Dirt and knocks must be kept off a closed robot gearbox by this outer cover. With the output axis as origin, y up and z outward from the gearbox's mounting face, the case ends at z 72 with an outline drawn tight round a 195 mm radius at the origin and 28 mm radii at (166, −160), (148, −268), (22, −440), (−152, −440), (−278, −366) and (−278, −150); a rubber edge trim for a 6 mm rim seals against that face. Four M6 posts end at z 112, at (144, 28), (−154, −33), (122, −202) and (−165, −376), a hub 196 mm across stands at the origin to z 135, bosses reach z 119 at (15, −169) and (37, −234) and z 116 at (−32, −265), and 200 covers are needed a year.

No working load passes through the cover, so a thin shell is enough. It is sand-cast in aluminium A356, and only its rim is faced.

The face is 5 mm thick. The rim is 6 mm, as the trim needs, and the thicker rim also feeds the face in the mould. It ends at z 76, so 4 mm of trim-filled gap separates it from the case.

The shape changes from the case's outline at the rim to a long swell over the gear train. This follows the tall hub and bosses and keeps the rest low. The crown is at z 165.5, with about 18 mm free above the hub's edge.

At each post the face dips to a flat seat at z 117, with a 7 mm hole, so the screws clamp 5 mm of metal directly on the post.

CAD program (CadQuery, mm):

```python
"""Left domed cover."""

import math
import cadquery as cq


def polar(radius, angle, centre=(0, 0)):
    return centre[0] + radius * math.cos(math.radians(angle)), centre[1] + radius * math.sin(math.radians(angle))


def ring(pcd, count, start=0, centre=(0, 0)):
    return [polar(pcd / 2, start + 360 * k / count, centre) for k in range(count)]


def swung(points, angle):
    """Points, or circles (x, y, r), turned about the origin."""
    return [(*polar(math.hypot(p[0], p[1]), math.degrees(math.atan2(p[1], p[0])) + angle), *p[2:]) for p in points]


def grown(circles, by):
    return [(x, y, r + by) for x, y, r in circles]


CASE_OUTLINE = [(0, 0, 197), (-166, -160, 30), (-148, -268, 30), (-22, -440, 30), (152, -440, 30), (278, -366, 30), (278, -150, 30)]
TRAIN_ANGLE = {-1: -55, 1: -85}  # axis 2 has its motor in front, axis 3 behind
LID_POST = 112
LID_POSTS = [(-15, 146), (19, -156), (212, 104)]
COVER_WALL, COVER_LIP, COVER_RIM = 5, 6, 76  # the lip is thicker than the face, and feeds it in the mould
COVER_POST = (165, -376)
SWELL = [(0, 0, 162), (292, -10, 84)]  # along the gear train
DOME_RIM = (0.996, 0.004)
DOME_ROWS = [(64, *DOME_RIM, 1.3), (73, *DOME_RIM, 1.8), (82, *DOME_RIM, 2.3), (91, *DOME_RIM, 2.9), (100, 0.99, 0.01, 5), (108, 0.97, 0.03, 9), (115, 0.88, 0.12, 14),
             (120, 0.67, 0.33, 13), (124, 0.4, 0.6, 8.5), (128, 0.17, 0.83, 5.5), (133, 0.06, 0.92, 4), (140, 0.03, 0.895, 4.5), (146.6, 0.03, 0.84, 9), (152.3, 0.03, 0.78, 13.5),
             (158.3, 0.03, 0.7, 19.5), (161.7, 0.03, 0.64, 24), (164.1, 0.03, 0.58, 28.5), (165.1, 0.03, 0.54, 31.5), (165.5, 0.03, 0.52, 33)]
DOME_SHOULDER = (91, 115)  # between these levels the upright rim turns into the face


def belt(circles, level=0):
    """The outline of a belt that runs anticlockwise round circles (x, y, r)."""
    pairs = list(zip(circles, [*circles[1:], circles[0]]))
    turns = [math.degrees(math.atan2(b[1] - a[1], b[0] - a[0]) - math.acos((a[2] - b[2]) / math.dist(a[:2], b[:2]))) for a, b in pairs]
    outline = cq.Workplane("XY", origin=(0, 0, level)).moveTo(*polar(circles[0][2], turns[-1], circles[0]))
    for k, turn in enumerate(turns):
        a, b = pairs[k]
        wrap = (turn - turns[k - 1]) % 360
        outline = outline.threePointArc(polar(a[2], turn - wrap / 2, a), polar(a[2], turn, a)).lineTo(*polar(b[2], turn, b))
    return outline.close().val()


def handed(points, hand):
    """Points of the stand as seen on the outside of its right (-1) or left (1) gear case."""
    return [(-hand * p[0], *p[1:]) for p in points][::-hand]


def cover_screws(hand):
    return swung(LID_POSTS, TRAIN_ANGLE[hand]) + handed([COVER_POST], hand)


def dome_contour(hand, case, swell, inset):
    """An outline between the case's and the swell's: in each direction it has its share of the reach of both."""
    outlines = handed(CASE_OUTLINE, hand), swung(SWELL, TRAIN_ANGLE[hand])
    pairs = [tuple(max(circles, key=lambda c: c[0] * u + c[1] * v + c[2]) for circles in outlines) for u, v in ring(2, 360, 90)]
    return grown([[case * a + swell * b for a, b in zip(*pair)] for pair in dict.fromkeys(pairs)], -inset)


def cover_form(hand, wall):
    """The domed cover's outside, or its inside one wall further in, with a dimple at each screw."""
    seat, reach = LID_POST + COVER_WALL - wall, 8 + wall / 2
    contours = []
    for level, *shares, inset in DOME_ROWS:
        flat = min(1, max(0, level - DOME_SHOULDER[0]) / (DOME_SHOULDER[1] - DOME_SHOULDER[0]))  # the wall is taken sideways at the rim, and mostly downward under the face
        contours.append(belt(dome_contour(hand, *shares, inset + wall * (COVER_LIP / COVER_WALL - 0.9 * flat ** 2)), level - wall * flat))
    form = cq.Workplane(obj=cq.Solid.makeLoft(contours))
    for x, y in cover_screws(hand):
        hollow = cq.Solid.makeCone(reach, reach + 60 * math.tan(math.radians(25)), 60, cq.Vector(x, y, seat))
        form = form.cut(cq.Workplane(obj=hollow))
    return form


hand = 1

below_rim = cq.Workplane("XY").rect(2400, 2400).extrude(COVER_RIM)
screw_holes = (
    cq.Workplane("XY", origin=(0, 0, LID_POST + COVER_WALL))
    .pushPoints(cover_screws(hand))
    .circle(7 / 2)
    .extrude(-(COVER_WALL + 2))
)

result = (
    cover_form(hand, 0)
    .cut(below_rim)
    .cut(cover_form(hand, COVER_WALL))
    .cut(screw_holes)
)
```
